The crown of an egg-shaped toy robot is its start button, in an opening 47.6 mm wide that reaches 35.6 mm forward and 27.3 mm back of the egg's axis at 101 mm above the floor; all heights are from the floor. Under it lies a 1.6 mm deck with its top at 90 mm, carrying a 14 mm spring that gives 2.3 N when 16 mm tall, a switch 1 mm forward of the axis with its button at 91.4 mm, worked through a glued rubber bumper 5 mm across and 5 mm high, and two openings 7.2 mm long from 21.5 to 23.9 mm off the centreline; ledges at 93.8 mm, 24.9 mm to each side and 14 to 22 mm fore and aft, limit its rise. It moves 2 mm, takes 100 N in the middle or about 20 mm off, holds a light bar 20.5 × 2 mm at 27.2 mm forward, and 50,000 are made a year.

A child hits this button anywhere, so it gets no guide that could jam. It floats with 0.3 mm around it. Four tabs, 1.8 mm thick, rest under the ledges, and a press off centre tilts it about the far ones.

A 1.3 mm skirt ends at 92 mm. After 2 mm it lands on the deck, under the finger, and carries the 100 N. The switch sees only the soft bumper, which starts 0.2 mm above it.

I mould the cap in ABS with a polished cavity and a 2.2 mm crown. Crossed ribs inside seat the spring at 106 mm and back the bumper; the middle ones are about 1.9 mm thick at their roots, so sink in the crown has to be tested.

Two snap legs hold cap, spring and deck together for assembly. Slits free them up to 100 mm, so flexing 0.7 mm strains them by about 1.5 × 1.3 × 0.7/11.7² = 1.0%, which ABS takes.

The part in CadQuery (millimetres):

```python
"""Cap."""

import math
import cadquery as cq

WALL = 2.2  # shells
WEB = 1.6  # inner pieces
RIB = 1.2
DRAFT = 0.75  # degrees
SLOPE = math.tan(math.radians(DRAFT))
PLAY = 0.1  # a side, between pieces that locate each other
FILM = 0.04  # between curved faces that lie on each other
HEIGHT, RADIUS, SEAM = 110, 54, 37
DOME = [(0, HEIGHT), (20, HEIGHT), (45, 98), (RADIUS, 73), (RADIUS, SEAM)]
SOFT_R = 0.4
CAP_W = 47
CAP_FRONT = 35.3
CAP_REAR = 27
CAP_FULL = (0.68, 0.58)  # how square its front and rear are
BAR_Y, BAR_L, BAR_W = -27.2, 20.5, 2
CAP_TRAVEL = 2
CAP_Z = 101
SKIRT_T, SKIRT_FRONT = 1.3, -31.4
TAB_Y, TAB_T, TAB_END, GUSSET = (15.5, 21.5), 1.8, 25.6, (7, 3)  # four tabs under the shells' ledges
LEG_W, LEG_SLIT, LEG_ROOT, LEG_END, BARB = 6, 1.2, 100, 86, 1  # two snap legs keep cap and spring on the deck
START_Y = -1
BUMPER_D, BUMPER_T, BUMPER_GAP = 5, 5, 0.2  # takes what is left of the stroke once the switch has closed
SPRING_D = 14
SPRING_WIRE = 0.8
SPRING_SEAT = 106
DECK_Z = 90
DECK_WINGS = (57.2, 44)
CAP_BOARD_TOP = 86.4
TACT_H = 5
SKIRT_Z = DECK_Z + CAP_TRAVEL
BARB_Z = DECK_Z - WEB - PLAY


def slab(x, y, z, draft=True):
    """A box between these limits; with draft, it has them at z[0] and widens towards z[1]."""
    (x0, x1), (y0, y1), (z0, z1) = x, y, z
    base = cq.Workplane("XY", origin=((x0 + x1) / 2, (y0 + y1) / 2, z0)).rect(x1 - x0, y1 - y0)
    if not draft:
        return base.extrude(z1 - z0)
    grow = 2 * abs(z1 - z0) * SLOPE
    return base.workplane(offset=z1 - z0).rect(x1 - x0 + grow, y1 - y0 + grow).loft(ruled=True)


def about(middle, width):
    return middle - width / 2, middle + width / 2


def dome(depth=0):
    """All that lies deeper than depth under the body's skin, above its seam."""
    outline = cq.Workplane("XZ")
    if depth:
        curve = cq.Edge.makeBezier([cq.Vector(r, z, 0) for r, z in DOME])
        spots = [(curve.positionAt(k / 24), curve.tangentAt(k / 24)) for k in range(25)]
        points = [(p.x + t.y * depth, p.y - t.x * depth) for p, t in spots]
        ends = [(t.x, t.y) for t in (spots[0][1], spots[-1][1])]
        outline = outline.spline(points, tangents=ends, scale=False)
    else:
        outline = outline.bezier(DOME)
    return outline.lineTo(0, SEAM).close().revolve(360, (0, 0, 0), (0, 1, 0))


def cap_outline(grow, z):
    x, curves = CAP_W / 2 + grow, []
    for y, full in zip((-CAP_FRONT - grow, CAP_REAR + grow), CAP_FULL):
        for s in (1, -1):
            poles = [(s * x, 0, z), (s * x, full * y, z), (s * full * x, y, z), (0, y, z)]
            curves.append(cq.Edge.makeBezier([cq.Vector(*p) for p in poles]))
    return cq.Wire.assembleEdges(curves)


def cap_room(grow=0, low=DECK_Z, high=HEIGHT + 2):
    """The cap's outline, drafted from below."""
    outlines = [cap_outline(grow + (CAP_Z - z) * SLOPE, z) for z in (low, high)]
    return cq.Workplane(obj=cq.Solid.makeLoft(outlines, True))


def bar_room(grow=0):
    return (
        cq.Workplane("XY", origin=(0, BAR_Y, DECK_Z))
        .slot2D(BAR_L + 2 * grow, BAR_W + 2 * grow)
        .extrude(HEIGHT - DECK_Z)
    )


BUMPER_Z = CAP_BOARD_TOP + TACT_H + BUMPER_GAP


def cross(across, low, thick=RIB):
    """Two crossed ribs over the start switch, from the cap's roof down to low."""
    return slab(about(0, across), about(START_Y, thick), (low, HEIGHT)).union(
        slab(about(0, thick), about(START_Y, across), (low, HEIGHT))
    )


def snap_leg():
    x = CAP_W / 2 + (CAP_Z - SKIRT_Z) * SLOPE
    return (
        cq.Workplane("XZ", origin=(0, START_Y, 0))
        .polyline([
            (x - SKIRT_T, SKIRT_Z + 1),
            (x - SKIRT_T + 0.15, LEG_END),
            (x, LEG_END),
            (x + BARB, BARB_Z - 0.4),
            (x + BARB, BARB_Z),
            (x - FILM, BARB_Z),
            (x - 3 * FILM, SKIRT_Z + 1),
        ])
        .close()
        .extrude(LEG_W, both=True)
        .intersect(slab(about(x, 10), about(START_Y, LEG_W - 2 * PLAY - FILM), (LEG_END, SKIRT_Z + 1)))
    )


def make_skirt():
    top, toe = SKIRT_Z + TAB_T, CAP_W / 2 - 2 * PLAY
    tab_w = TAB_Y[1] - TAB_Y[0]
    skirt = cap_room(-FILM, SKIRT_Z)
    middles = [side * sum(TAB_Y) / 2 for side in (1, -1)]
    for middle in middles:
        skirt = skirt.union(slab(about(0, 2 * TAB_END), about(middle, tab_w), (SKIRT_Z, top), draft=False))
    for middle in middles:
        for y in about(middle, tab_w - RIB):
            gusset = (
                cq.Workplane("XZ", origin=(0, y, 0))
                .polyline([
                    (toe, top),
                    (toe - GUSSET[0], top + GUSSET[1]),
                    (GUSSET[0] - toe, top + GUSSET[1]),
                    (-toe, top),
                ])
                .close()
                .extrude(RIB / 2, both=True)
            )
            skirt = skirt.union(gusset)
    limits = slab(about(0, CAP_W), (SKIRT_FRONT + PLAY, RADIUS), (SKIRT_Z, HEIGHT)).union(
        slab(about(0, DECK_WINGS[0]), about(0, DECK_WINGS[1]), (SKIRT_Z, HEIGHT), draft=False)
    )
    skirt = skirt.cut(cap_room(-SKIRT_T)).intersect(limits)
    for y in about(START_Y, LEG_W + LEG_SLIT):
        skirt = skirt.cut(slab(about(0, 2 * CAP_W), about(y, LEG_SLIT), (LEG_ROOT, DECK_Z)))
    return skirt


def make_cap():
    chord = slab(about(0, CAP_W), (SKIRT_FRONT, SKIRT_FRONT + SKIRT_T), (SKIRT_Z, HEIGHT)).intersect(
        cap_room(-SKIRT_T / 2)
    )
    leg = snap_leg()
    fittings = (
        make_skirt()
        .union(chord)
        .union(leg)
        .union(leg.mirror("YZ"))
        .union(cross(BUMPER_D, BUMPER_Z + BUMPER_T, WEB))
        .union(cross(SPRING_D - 2 * SPRING_WIRE - 0.8, SPRING_SEAT - 3))
        .union(cross(SPRING_D + 1.5, SPRING_SEAT))
        .intersect(dome(WALL / 2))
    )

    skin = dome().val().Shells()[0]

    def on_skin(edge):
        """Rims on the body's outer skin, without the seam of the revolved face."""
        p = edge.positionAt(0.5)
        return abs(p.y) > 1 and cq.Vertex.makeVertex(p.x, p.y, p.z).distance(skin) < 0.005

    return (
        cap_room()
        .intersect(dome())
        .cut(dome(WALL))
        .cut(bar_room(PLAY))
        .edges()
        .filter(on_skin)
        .fillet(SOFT_R)
        .union(fittings)
    )


result = make_cap()
```
